A cast terminal box, 41 mm wide, stands on the flat top of a motor and must be sealed there to IP65 near 100 °C; it reaches 30.5 mm forward and 21.5 mm back from its connector's axis. Two metal stops under the box, 6 wide and 16 long, 11.5 mm either side of that axis, hold the joint open by 0.8 mm; they stand on a bare land milled 0.3 deep into the top, 31 wide, from 14.5 mm ahead of the axis to 10.5 mm behind it. Between them an earth lug's screw stands 9.5 mm ahead of the axis and a pin's head 1.5 mm behind it, while three 2 mm leads, 5.6 apart, rise 10 mm behind it through a milled slot 17 × 8 with 3 mm corners in a 5 mm wall. Yearly need: 20,000.

Two jobs meet here, sealing the joint and guarding the leads from the slot's milled edge, and one pressed rubber piece does both. That rules out cutting it from sheet.

The flat part follows the box's outline and is 1 mm thick, so the stops squeeze it by 20% wherever it lies on the unmilled top. Over the milled land the gap is 1.1 and the rubber lies loose; the rim outside does the sealing, and beside the land it is 5 wide. One window leaves room for the earth lug and the pin's head. It runs into the openings for the two stops, which have 0.2 of play all round so that no rubber gets under the metal.

Round the leads a bush hangs 4.5 mm into the slot. It fills the 17 × 8 opening with a wall of 1 mm and leaves 15 × 6 inside, enough for three leads that span 13.2. It ends just short of the wall's inner face, and tapers 1° so that it goes in easily and leaves the mould. Nitrile rubber suits the oil near a gearbox; close to 100 °C it has little to spare.

The model, in CadQuery:

```python
"""Box gasket. With a bush that lines the leads' slot, and a window for the earth screw, the stator's pin and the box's stops"""

import cadquery as cq

GASKET_T = 1
JOINT_PAD_D = 6
PAD_PLAY = 0.4
LEAD_SLOT, LEAD_SLOT_R, LEAD_SLOT_AT, BUSH_WALL, BUSH_L = (17, 8), 3, 107.5, 1, 4.5
BOX_AT = 97.5
BOX_CORNER = 2.5
BOX_W = 41
BOX_NOSE = 30.5
BOX_TAIL = 21.5
BOX_WINDOW = (15, 28.5)
BOX_SCREWS = (23, 10)


def rounded_rect(width, height, radius):
    return cq.Sketch().rect(width, height).vertices().fillet(radius)


def box_pads(stock=0):
    """The two stops on which the power box stands"""
    pad_d = JOINT_PAD_D + 2 * stock
    return cq.Workplane("XY").rarray(BOX_SCREWS[0], 1, 2, 1).slot2D(BOX_SCREWS[1] + pad_d, pad_d, 90).extrude(GASKET_T)


window_h = (BOX_WINDOW[1] + BOX_SCREWS[1]) / 2
window = (
    cq.Workplane("XY", origin=(0, BOX_SCREWS[1] / 2 - PAD_PLAY - window_h / 2, 0))
    .placeSketch(rounded_rect(BOX_SCREWS[0], window_h, 2))
    .extrude(GASKET_T)
)

slot = (0, LEAD_SLOT_AT - BOX_AT)
bush = (
    cq.Workplane("XY", origin=(*slot, 0))
    .placeSketch(rounded_rect(*LEAD_SLOT, LEAD_SLOT_R))
    .extrude(-BUSH_L, taper=1)
)
lead_hole = (
    cq.Workplane("XY", origin=(*slot, GASKET_T))
    .placeSketch(rounded_rect(*(side - 2 * BUSH_WALL for side in LEAD_SLOT), LEAD_SLOT_R - BUSH_WALL))
    .extrude(-GASKET_T - BUSH_L, taper=1)
)

result = (
    cq.Workplane("XY", origin=(0, (BOX_TAIL - BOX_NOSE) / 2, 0))
    .placeSketch(rounded_rect(BOX_W, BOX_NOSE + BOX_TAIL, BOX_CORNER))
    .extrude(GASKET_T)
    .cut(window)
    .cut(box_pads(PAD_PLAY / 2))
    .union(bush)
    .cut(lead_hole)
)
```
